- Three of these hold a steel hoop, round which the lower hem of an arm's cloth hood is strapped; 450 a year.
- Datum: slewing axis and the frame's deck face.
- Deck: at each place a milled spot with two M8 threads, 190 and 215 mm from the axis.
- Hoop: inner radius 432.65 mm, 25.4 high, 6.35 thick; its lower edge lies 130 below the deck. It stays on for life.
- Frame, bracket and hoop turn together. A fixed ring, 309 mm in radius, stands below, up to 123 under the deck; keep outside radius 330 there.
- Load: 300 N down at the hoop, when a fitter leans on it.
- Oil mist under the hood.

An arm out and a leg down make one L, so I cut a 36 mm strip from 9.53 mm S235 plate by laser and bend it once, at 15 mm inside radius. Mild steel also welds to the hoop.

The fitter's 300 N acts 217 mm beyond the outer screw. That gives 65 N m / 409 mm³ = 160 MPa across that screw's hole, two thirds of yield, even if one bracket takes it all.

The leg's outer face lies 432.2 mm from the axis. Its two edges then come within 0.1 mm of the curved hoop, a good gap for welding. It drops 127 mm and so overlaps the hoop by 22 mm, ending 3 mm above its lower edge. The holes are 9 mm, so three brackets can settle on the deck before welding. Paint follows.

The model, in FreeCAD:

```python
"""Hoop bracket. x runs out from the slewing axis; z = 0 lies on the deck. DECK and HOOP.z are heights above the arm's foot."""

import math
import FreeCAD as App
import Part
from FreeCAD import Vector

CLEAR = {3: 3.4, 4: 4.5, 5: 5.5, 6: 6.6, 8: 9, 10: 11, 12: 13.5, 16: 17.5, 20: 22, 24: 25}  # ISO 273
DECK = 450


class BRACKET:
    holes = (190, 215)
    w = 36
    t = 9.53
    start = 178
    bend = 15


class HOOP:
    r = 439
    z = 320
    t = 6.35


BRACKET_OUT = math.floor(10 * math.sqrt((HOOP.r - HOOP.t) ** 2 - (BRACKET.w / 2) ** 2)) / 10
BRACKET_DROP = DECK - HOOP.z - 3


def point(x, z):
    return Vector(x, -BRACKET.w / 2, z)


# Both bends share one centre
bend_x = BRACKET_OUT - BRACKET.t - BRACKET.bend
bend_z = -BRACKET.bend
inner = BRACKET.bend
outer = BRACKET.bend + BRACKET.t
c45 = math.cos(math.radians(45))

p1 = point(BRACKET.start, 0)
p2 = point(bend_x, 0)
p3 = point(BRACKET_OUT - BRACKET.t, bend_z)
p4 = point(BRACKET_OUT - BRACKET.t, -BRACKET_DROP)
p5 = point(BRACKET_OUT, -BRACKET_DROP)
p6 = point(BRACKET_OUT, bend_z)
p7 = point(bend_x, BRACKET.t)
p8 = point(BRACKET.start, BRACKET.t)

section = Part.Wire([
    Part.makeLine(p1, p2),
    Part.Arc(p2, point(bend_x + inner * c45, bend_z + inner * c45), p3).toShape(),
    Part.makeLine(p3, p4),
    Part.makeLine(p4, p5),
    Part.makeLine(p5, p6),
    Part.Arc(p6, point(bend_x + outer * c45, bend_z + outer * c45), p7).toShape(),
    Part.makeLine(p7, p8),
    Part.makeLine(p8, p1),
])
part = Part.Face(section).extrude(Vector(0, BRACKET.w, 0))

for r in BRACKET.holes:
    part = part.cut(Part.makeCylinder(CLEAR[8] / 2, BRACKET.t + 2, Vector(r, 0, -1)))

result = part
Part.show(result)
```
